The tail of a robotic mower rides on one swivelling wheel. This part joins the wheel to its swivel stem, and must let it follow in any direction.

Heights from the ground, in mm:
- Stem: steel, 7.8 across and knurled where it is gripped, with a 12 x 2 head at its lower end. It must not turn or slip in the part.
- The swivel's lower bush ends in a 15 mm flange at z = 75. The part bears against it, and nothing may stand higher.
- Wheel: 60 across, hub 35.4 long, turning on a 6 mm pin made for a fork 42.8 over its cheeks. The pin's 6.26 knurl needs a 6.2 hole.
- The cutting deck's edge comes within 48 of the swivel axis; wheel and part must swing past it.
- Worst load: 170 N upward on the wheel, when the mower is set down tail first.
- Mud, grit, wet grass. Annual quantity 30,000.

How far the wheel trails decides how well it follows, and the deck limits it: 48 - 30 = 18 mm at most. I take 16 mm, which leaves just over 1 mm at the wheel's rounded edge.

The 170 N then bends the stem's seat with 170 x 16 = 2.7 N m. The stem is gripped over 13 mm, from the crown's underside at z = 62 to the bush at 75. The peak pressure is 6 x 2,700 / (7.8 x 13²), about 12 MPa, which glass-filled nylon carries. The hole is 7.74 mm, a press fit, and the stem's head pulls against the crown from below.

The crown is 4 mm thick and clears the wheel by 2 mm. Three ribs tie it to the neck. The cheeks taper from 4 mm at the crown to 3.4 mm at the axle, so the core draws out downward, and leave the hub about 0.5 mm of play.

The part is injection moulded. The axle holes lie across the draw, so each gets a slide.

CAD program (CadQuery, mm):

```python
"""Caster fork."""

import math
import cadquery as cq

DRAFT = 1
CASTER_D = 60
TRAIL = 16
PIN_HOLE = 6.2
CHEEKS = 42.8
CROWN_Z = (62, 66)
BUSH_Z = (76, 97)
STEM_SHANK = 7.8
CASTER_W = 35.4


def tan(degrees):
    return math.tan(math.radians(degrees))


def gusset(start, end, z0, z1, tip, thick=2.2):
    """A rib along X from start to end at z0, drafted toward z1, where it ends at tip."""
    slim = (z1 - z0) * tan(0.6)
    return (
        cq.Workplane("XY", origin=((start + end) / 2, 0, z0))
        .rect(end - start, thick)
        .workplane(offset=z1 - z0)
        .center((tip - end) / 2, 0)
        .rect(tip - start - 2 * slim, thick - 2 * slim)
        .loft(combine=False)
    )


def make_caster_fork():
    (under, top), axle, seat = CROWN_Z, CASTER_D / 2, BUSH_Z[0] - 1
    foot = axle - 8

    # side view: the leaning arm and the round eye at the axle
    outline = [
        (9.5, top),
        (-TRAIL - 11, top),
        (-TRAIL - 7.5, axle),
        (-TRAIL + 7, axle - 2.7),
        (9.4, under - 2),
    ]
    side = (
        cq.Sketch()
        .polygon([*outline, outline[0]])
        .push([(-TRAIL, axle)])
        .circle(7.5)
        .reset()
        .clean()
    )
    side = cq.Workplane("XZ").placeSketch(side).extrude(CHEEKS, both=True)

    # front view: crown and two cheeks, drafted inside and out
    outer_top = CHEEKS / 2 + (top - axle) * tan(0.5)
    outer_foot = CHEEKS / 2 - (axle - foot) * tan(0.5)
    inner_foot = CASTER_W / 2 + (under - foot) * tan(0.5)
    fork = (
        cq.Workplane("YZ")
        .polyline(
            [
                (outer_top, top),
                (-outer_top, top),
                (-outer_foot, foot),
                (-inner_foot, foot),
                (-CASTER_W / 2, under),
                (CASTER_W / 2, under),
                (inner_foot, foot),
                (outer_foot, foot),
            ]
        )
        .close()
        .extrude(50, both=True)
        .intersect(side)
    )

    # stem boss and its ribs
    height = seat - top + 1
    boss = cq.Solid.makeCone(15.4 / 2, 15.4 / 2 - height * tan(DRAFT), height, cq.Vector(0, 0, top - 1))
    fork = fork.union(cq.Workplane(obj=boss))
    rib = gusset(6, 19, top - 1, seat - 1.5, 8.5)
    for angle in (90, 180, 270):
        fork = fork.union(rib.rotate((0, 0, 0), (0, 0, 1), angle))

    # stem bore with its lead-in
    r, lead = (STEM_SHANK - 0.06) / 2, 0.4
    bore = (
        cq.Workplane("XZ")
        .polyline([(0, under), (r + lead, under), (r, under + lead), (r, seat), (0, seat)])
        .close()
        .revolve(360, (0, 0), (0, 1))
    )
    pin = cq.Workplane("XZ").center(-TRAIL, axle).circle(PIN_HOLE / 2).extrude(CHEEKS, both=True)
    return fork.cut(bore).cut(pin)


result = make_caster_fork()
```
